A servo drives a 48-tooth pulley through a 5M toothed belt, 15 mm wide, and we want 3:1. Design the pulley on the motor.

Datum: the motor's flange face, on its axis. The shaft is plain, 14 mm in diameter and 30 mm long, with no key or flat. The motor's pilot stands 3 mm off the face. The belt's middle runs 25 mm from the face. The other pulley guides only the belt's outer edge, so this one must guide the edge toward the motor.

The pulley passes through a 38 mm hole in the motor's plate, and a lid closes the space 38 mm from the face. To fix the pulley, a 2.5 mm key can come in 8.5 mm from the face. It runs square to the shaft and passes the axis at 9 mm.

Torque is 1.27 N m continuous and 3.8 N m peak, both ways, at 3,000 rpm. 500 a year.

A ratio of 3:1 gives 16 teeth. At 3.8 N m the belt pulls with 3.8 / 0.0127 = 299 N. The belt's track is 17 mm wide, 1 mm wider than the belt on each side: 15 mm of teeth, and a 2 mm neck next to the hub. When the belt runs against the hub, 13 mm of its width is on the teeth, and the peak pull there is 299 / 13 = 23 N per mm, against 20 N per mm over the full 15 mm.

The shaft is plain, so the hub must grip it. It is 30 mm across, on the motor side, and ends 4 mm from the flange face, clear of the pilot. A cross slit and a lengthwise slit free half of a 9 mm wide ring, which one M3 screw pulls onto the shaft. The screw sits 9 mm from the axis, where the key arrives. With 2 kN in the screw I estimate about 7 N m of grip, still to be tested.

The hub's face guides the belt's inner edge and slopes back 10 degrees to lead it in. The hub is larger than the teeth, so toothed bar will not do. The piece is turned from 6061-T6, and its grooves are milled with a 3.2 mm ball cutter, which runs out in the neck. Without the neck, the last 1.6 mm of each groove would stay rounded, and the belt has only 1 mm of room there. The neck is 0.1 mm deeper than the grooves.

CAD program (build123d, mm):

```python
"""Motor pulley. Its slit hub clamps the servo's shaft, and guides the inner edge of the belt.

The origin is the belt's middle, 25 mm from the motor's flange face, and z points to the motor.
SHORT_BELT_X and OVAL_X, where the key comes in, count from the machine's middle: there the flange face is at -36.
"""

import math
from build123d import *

FRONT = (0, -1, 0)
HANGS = (Align.CENTER, Align.CENTER, Align.MAX)
PITCH = {3: 0.5, 4: 0.7, 5: 0.8, 6: 1}


class Holes:
    """Like holes in the face that looks along `way`. A blind thread's core goes three pitches deeper, or on as a passage."""
    def __init__(self, way, at, d, depth, kind="drill", blind=False, bore=(0, 0), sink=0, passage=0):
        self.way, self.at, self.d, self.depth = way, at, d, depth
        self.kind = kind  # drill, tap or ream
        self.blind = blind
        self.bore = bore  # counterbore: diameter, depth
        self.sink = sink
        self.passage = passage  # depth from the face


def pm(half, middle=0):
    return [middle - half, middle + half]


def grid(*axes):
    xs, ys, zs = (a if isinstance(a, list) else [a] for a in axes)
    return [(x, y, z) for x in xs for y in ys for z in zs]


TOOTH = 5
CORD = 0.57
GROOVE_R = 1.6
GROOVE_DEPTH = 2.1
TIP_R = 0.45
MOTOR_TEETH = 16
SHORT_BELT_W = 15
SHORT_BELT_X = -61
SHORT_FACE = SHORT_BELT_W + 2
FLARE = 10  # every flange leads the belt in at this angle
MOTOR_HUB, CLAMP_RING, HUB_SLIT, CROSS_SLIT, HUB_NOTCH = 30, 9, 2, 1, (4.6, -8.5, 1.6)
NECK_W, NECK_DEPTH = 2, GROOVE_DEPTH + 0.1  # the grooves' ball cutter runs out here, short of the hub


def tip_radius(teeth):
    return teeth * TOOTH / (2 * math.pi) - CORD


OVAL_X = -44.5
OVAL_DROP = 9
MOTOR_D = 14
RING_ZS = pm(CLAMP_RING / 2, OVAL_X - SHORT_BELT_X)
HUB_BOLT = Holes(FRONT, grid(OVAL_DROP, HUB_NOTCH[1], sum(RING_ZS) / 2), 3.2, -HUB_NOTCH[1] - HUB_SLIT / 2)
HUB_TAP = Holes(FRONT, grid(OVAL_DROP, HUB_SLIT / 2, sum(RING_ZS) / 2), 3, 12, "tap")


def drill(*groups):
    for h in groups:
        with Locations(*[Plane(p, z_dir=h.way) for p in h.at]):
            Cylinder(h.d / 2, h.depth, align=HANGS, mode=Mode.SUBTRACT)
            if h.blind:
                core, more = {"tap": (h.d - PITCH.get(h.d, 0), 3 * PITCH.get(h.d, 0)), "ream": (h.d - 0.2, 1), "drill": (h.d, 0)}[h.kind]
                deep = h.passage or h.depth + more
                Cylinder(core / 2, deep, align=HANGS, mode=Mode.SUBTRACT)
                with Locations((0, 0, -deep)):
                    Cone(0, core / 2, 0.3 * core, align=HANGS, mode=Mode.SUBTRACT)
            if h.bore[0]:
                Cylinder(h.bore[0] / 2, h.bore[1], align=HANGS, mode=Mode.SUBTRACT)
            if h.sink:
                Cone(h.d / 2, h.sink - h.d / 2, h.sink - h.d, mode=Mode.SUBTRACT)


def block(xs, ys, zs, mode=Mode.ADD):
    with Locations((sum(xs) / 2, sum(ys) / 2, sum(zs) / 2)):
        Box(*(abs(b - a) for a, b in (xs, ys, zs)), mode=mode)


def panel(us, vs, radius=0, mode=Mode.ADD):
    size = abs(us[1] - us[0]), abs(vs[1] - vs[0])
    with Locations((sum(us) / 2, sum(vs) / 2)):
        RectangleRounded(*size, radius, mode=mode) if radius else Rectangle(*size, mode=mode)


def toothed_section(teeth):
    with BuildSketch() as rim:
        Circle(tip_radius(teeth))
        with PolarLocations(tip_radius(teeth) - GROOVE_DEPTH + GROOVE_R, teeth):
            Circle(GROOVE_R, mode=Mode.SUBTRACT)
        fillet(rim.vertices(), TIP_R)
    return rim.sketch


def flare(teeth, d):
    """How far a flange of this diameter falls away from the belt at its rim."""
    return (d / 2 - tip_radius(teeth)) * math.tan(math.radians(FLARE))


def flange(teeth, bore, d, start, end):
    """About z, with the belt below start."""
    with BuildPart() as disc:
        with BuildSketch(Plane.XZ):
            Polygon((bore / 2, start), (tip_radius(teeth), start), (d / 2, start + flare(teeth, d)), (d / 2, end), (bore / 2, end), align=None)
        revolve(axis=Axis.Z)
    return disc.part


x, y, radius = HUB_NOTCH
with BuildPart() as wheel:
    extrude(toothed_section(MOTOR_TEETH), SHORT_FACE / 2, both=True)
    with BuildSketch(Plane.XY.offset(SHORT_FACE / 2)):
        Circle(MOTOR_HUB / 2)
        Circle(tip_radius(MOTOR_TEETH) - NECK_DEPTH, mode=Mode.SUBTRACT)
    extrude(amount=-NECK_W, mode=Mode.SUBTRACT)  # neck between the teeth and the hub
    add(flange(MOTOR_TEETH, 0, MOTOR_HUB, SHORT_FACE / 2, RING_ZS[1]))
    Hole(MOTOR_D / 2)
    block(pm(MOTOR_HUB), (-MOTOR_HUB, HUB_SLIT / 2), (RING_ZS[0] - CROSS_SLIT, RING_ZS[0]), Mode.SUBTRACT)
    with BuildSketch(Plane.XY.offset(RING_ZS[0])):
        panel((0, MOTOR_HUB), pm(HUB_SLIT / 2))
        panel((x, MOTOR_HUB), (-MOTOR_HUB, y), radius)  # seat for the screw's head
    extrude(amount=CLAMP_RING, mode=Mode.SUBTRACT)
    drill(HUB_BOLT, HUB_TAP)

result = wheel.part
```
